- Job: rear end of an 80 mm servo motor, with bearing and encoder.
- Datum: joint face with the housing, shaft axis; depths run rearward.
- Housing: 80 mm across, corners relieved to 52 mm wide faces, bore 74 mm. Four M4 screws arrive at (-22.3, 35.3) mm and every 90°, and end at 7.5 mm. A 2.5 mm dowel stands out 4 mm at (-23.3, -32.8) mm.
- Bearing 35 x 11 mm, front face at 0.5 mm. A plate in front clamps it, with three M3 screws from the rear at radius 21.5 mm, at 90, 210 and 330°. It is then pressed onto the shaft by its inner ring, 21.4 mm across.
- Encoder carrier: 56.6 mm across, foot at 13.5 mm, three M3 at radius 23 mm, at 25, 155 and 270°.
- Cover: seats at 7.5 mm, bore 66 mm, four M3 at (20.5, 35.4) mm and every 90°.
- Earth wire passes at radius 24 mm, 124°; its M3 screw is at radius 22.6 mm, 43°.
- Bearing loads: 199 N radial, 213 N axial toward the rear.
- About 105 °C; sealed joints.
- Quantity: 20,000 yearly.

Bearing, housing and encoder must share one axis, and the axial load pushes rearward. I put a solid lip behind the bearing, 2 mm thick, and let the seat open toward the housing. Seat and 73.96 mm spigot can then be turned in one chucking. The lip's 29 mm bore holds the outer ring only, and a press tool reaches the 21.4 mm inner ring through it.

The face round the seat lies 0.25 mm behind the bearing's front, so the plate clamps the bearing and not the casting.

It is an A380 die casting, because the ribs and pockets come free of machining. Six ribs, 6.6 mm wide at their tops, run exactly where the three plate screws and three encoder screws sit, and the metal between them is cored away to a 4.5 mm floor.

Toward the rear, a 65.96 mm register takes the cover, and a recess 1 mm deep centres the carrier. The M4 threads use the full 7.5 mm of the plate.

CAD program (FreeCAD, mm):

```python
"""Rear shield."""

import math
import FreeCAD as App
import Part
from FreeCAD import Vector

FRAME = 80
FLANGE_T = 10
HOUSING_L = 73
SHIELD_T = 7.5
SHIELD_Z = FLANGE_T + HOUSING_L
FACE_W, RELIEF_R, EDGE_R = 52, 5.8, 1.2
TIE_X = -22.3
TIE_Y = 35.3
DRAFT = 1.7
STOCK = 0.4
M3_CLEAR = 3.4
SPIGOT_L = 4.5
SPIGOT_PLAY = 0.04
LEAD_IN = 0.4
DOWEL = (-23.3, -32.8)
DOWEL_CLEAR = 2.7
REAR_BEARING = (15, 35, 11, 21.4)
REAR_BEARING_Z = 83.5
SEAT_PLAY = 0.01
STATOR_D = 74
SEAM_EDGE = 0.5
REGISTER_D, REGISTER_H, REAR_SPIGOT_BORE = 66, 7, 69.6
LIP_D, LIP_T, REAR_BOSS_D, CLAMP_FACE_D, BEARING_NIP = 29, 2, 40.4, 53, 0.25  # the bearing stands so far proud of its seat
LIP_Z = REAR_BEARING_Z + REAR_BEARING[2] - SHIELD_Z
DECK, CLAMP_FACE = LIP_Z + LIP_T, LIP_Z - REAR_BEARING[2] + BEARING_NIP
SHIELD_RIB_T, SHIELD_POCKET_R, SHIELD_FLOOR = 6.6, 30, 4.5
RETAINER_R = 21.5
RETAINER_ANGLES = (90, 210, 330)
EARTH_R = 22.6
EARTH_ANGLE = 43
EARTH_WAY_R = 24
EARTH_WAY_ANGLE = 124
POST_TAP, EARTH_TAP, TAP_RUN_OUT = 9.5, 7.5, 1
CARRIER_D = 56.6
POST_R = 23
POST_ANGLES = (25, 155, 270)
COVER_SCREW = (20.5, 35.4)


def polar(radius, angle):
    return radius * math.cos(math.radians(angle)), radius * math.sin(math.radians(angle))


def pinwheel(x, y):
    return [(x, y), (-y, x), (-x, -y), (y, -x)]


TIES = pinwheel(TIE_X, TIE_Y)
COVER_SCREWS = pinwheel(*COVER_SCREW)
RETAINER_SCREWS = [polar(RETAINER_R, a) for a in RETAINER_ANGLES]
POSTS = [polar(POST_R, a) for a in POST_ANGLES]
EARTH, EARTH_WAY = polar(EARTH_R, EARTH_ANGLE), polar(EARTH_WAY_R, EARTH_WAY_ANGLE)


def outline(points):
    """A closed wire through corners (u, v), or (u, v, radius) where the corner is round."""
    corners = []
    for i, point in enumerate(points):
        p = Vector(point[0], point[1], 0)
        if len(point) == 2:
            corners.append([p])
            continue
        before, after = points[i - 1], points[(i + 1) % len(points)]
        a = (Vector(before[0], before[1], 0) - p).normalize()
        b = (Vector(after[0], after[1], 0) - p).normalize()
        radius, half = point[2], a.getAngle(b) / 2
        reach = radius / math.tan(half)
        middle = p + (a + b).normalize() * (radius / math.sin(half) - radius)
        corners.append([p + a * reach, middle, p + b * reach])
    edges = []
    for last, corner in zip(corners[-1:] + corners[:-1], corners):
        edges.append(Part.makeLine(last[-1], corner[0]))
        if len(corner) == 3:
            edges.append(Part.Arc(*corner).toShape())
    return Part.Wire(edges)


def turned(points):
    """The solid that an outline (radius, z) sweeps round the Z axis."""
    profile = outline(points).rotated(Vector(0, 0, 0), Vector(1, 0, 0), 90)
    return Part.Face(profile).revolve(Vector(0, 0, 0), Vector(0, 0, 1), 360)


def frame_outline(inset):
    """The square with its corners relieved for the mounting screws."""
    a, b = FRAME / 2 - inset, FACE_W / 2 - inset
    corner = [pinwheel(a, b), pinwheel(b, b), pinwheel(b, a)]
    radii = (EDGE_R - inset, RELIEF_R + inset, EDGE_R - inset)
    return outline([(*c[k], r) for k in range(4) for c, r in zip(corner, radii)])


def arc(centre, radius, start, end):
    points = [Vector(*centre, 0) + Vector(*polar(radius, a), 0) for a in (start, (start + end) / 2, end)]
    return Part.Arc(*points).toShape()


def pocket_outline(inner, outer, a, b, rib, inset):
    """One sector between the ribs at angles a and b, its corners rounded."""
    r = 2
    far = math.degrees(math.asin((rib / 2 + r) / (outer - r)))
    near = math.degrees(math.asin((rib / 2 + r) / (inner + r)))
    outside = arc((0, 0), outer - inset, a + far, b - far)
    b_far = arc(polar(outer - r, b - far), r - inset, b - far, b + 90)
    b_near = arc(polar(inner + r, b - near), r - inset, b + 90, b - near + 180)
    inside = arc((0, 0), inner + inset, b - near, a + near)
    a_near = arc(polar(inner + r, a + near), r - inset, a + near + 180, a + 270)
    a_far = arc(polar(outer - r, a + far), r - inset, a + 270, a + far + 360)
    b_side = Part.makeLine(b_far.valueAt(b_far.LastParameter), b_near.valueAt(b_near.FirstParameter))
    a_side = Part.makeLine(a_near.valueAt(a_near.LastParameter), a_far.valueAt(a_far.FirstParameter))
    return Part.Wire([outside, b_far, b_side, b_near, inside, a_near, a_side, a_far])


def sector_pockets(inner, outer, angles, rib, bottom, top, taper):
    """Cored pockets between radial ribs."""
    angles = sorted(angles)
    pockets = []
    for a, b in zip(angles, angles[1:] + [angles[0] + 360]):
        mouth = pocket_outline(inner, outer, a, b, rib, 0).translated(Vector(0, 0, bottom))
        end = pocket_outline(inner, outer, a, b, rib, (top - bottom) * math.tan(math.radians(taper)))
        pocket = Part.makeLoft([mouth, end.translated(Vector(0, 0, top))], True, True)
        pockets.append(pocket.makeFillet(1, [e for e in pocket.Edges if e.CenterOfMass.z > top - 0.1]))
    return pockets


def tapped_hole(tap, drill):
    """An M3 hole from z = 0 downward: blind in the ribs, but the earth screw's breaks through the 4.5 mm floor into a pocket."""
    return turned([(0, 0), (1.5, 0), (1.5, -tap), (1.25, -tap), (1.25, -drill), (0, -drill - 0.75)])


REAR_SEAT = REAR_BEARING[1] + SEAT_PLAY
SHIELD_TOP, RIB_TOP = SHIELD_T + REGISTER_H, CLAMP_FACE - STOCK
SHIELD_BORE = [(CLAMP_FACE_D / 2, RIB_TOP), (CLAMP_FACE_D / 2, CLAMP_FACE), (REAR_SEAT / 2 + LEAD_IN, CLAMP_FACE), (REAR_SEAT / 2, CLAMP_FACE + LEAD_IN),
               (REAR_SEAT / 2, LIP_Z), (LIP_D / 2, LIP_Z), (LIP_D / 2, DECK)]
SHIELD_RECESS = [(CARRIER_D / 2 + 0.05, DECK), (CARRIER_D / 2 + 0.05, SHIELD_TOP - 0.3), (CARRIER_D / 2 + 0.35, SHIELD_TOP)]


def shield_plate():
    """The drafted square with its chamfered edge, faced on both sides."""
    draft, edge = math.radians(DRAFT), SEAM_EDGE + STOCK - 0.1
    top = SHIELD_T + STOCK
    inset = (top + STOCK) * math.tan(draft)
    sections = [(-STOCK, 0), (top - edge * math.cos(draft), inset - edge * math.sin(draft)), (top, inset + edge)]
    plate = Part.makeLoft([frame_outline(d).translated(Vector(0, 0, z)) for z, d in sections], True, True)
    return plate.common(Part.makeBox(FRAME + 2, FRAME + 2, SHIELD_T, Vector(-FRAME / 2 - 1, -FRAME / 2 - 1, 0)))


# spigot and register, each with its lead-in
spigot, register = (STATOR_D - SPIGOT_PLAY) / 2, (REGISTER_D - SPIGOT_PLAY) / 2
hub = turned([(0, -SPIGOT_L), (spigot - LEAD_IN, -SPIGOT_L), (spigot, -SPIGOT_L + LEAD_IN), (spigot, SHIELD_T / 2),
              (register, SHIELD_T / 2), (register, SHIELD_TOP - LEAD_IN), (register - LEAD_IN, SHIELD_TOP), (0, SHIELD_TOP)])
shield = shield_plate().fuse(hub).removeSplitter()

# bore, bearing seat and carrier recess
inside = REAR_SPIGOT_BORE / 2
shield = shield.cut(turned([(0, -SPIGOT_L), (inside, -SPIGOT_L), (inside - 0.4, RIB_TOP, 1), *SHIELD_BORE, *SHIELD_RECESS, (0, SHIELD_TOP)]))

for pocket in sector_pockets(REAR_BOSS_D / 2 + 0.3, SHIELD_POCKET_R, RETAINER_ANGLES + POST_ANGLES, SHIELD_RIB_T, RIB_TOP, DECK - SHIELD_FLOOR, 4):
    shield = shield.cut(pocket)

for places, diameter in ((TIES, 4), (COVER_SCREWS, 3), ([DOWEL], DOWEL_CLEAR), ([*RETAINER_SCREWS, EARTH_WAY], M3_CLEAR)):
    for x, y in places:
        shield = shield.cut(Part.makeCylinder(diameter / 2, DECK, Vector(x, y, 0)))
for places, depth in ((POSTS, POST_TAP), ([EARTH], EARTH_TAP)):
    for x, y in places:
        shield = shield.cut(tapped_hole(depth, depth + TAP_RUN_OUT).translated(Vector(x, y, DECK)))

result = shield.removeSplitter()
Part.show(result)
```
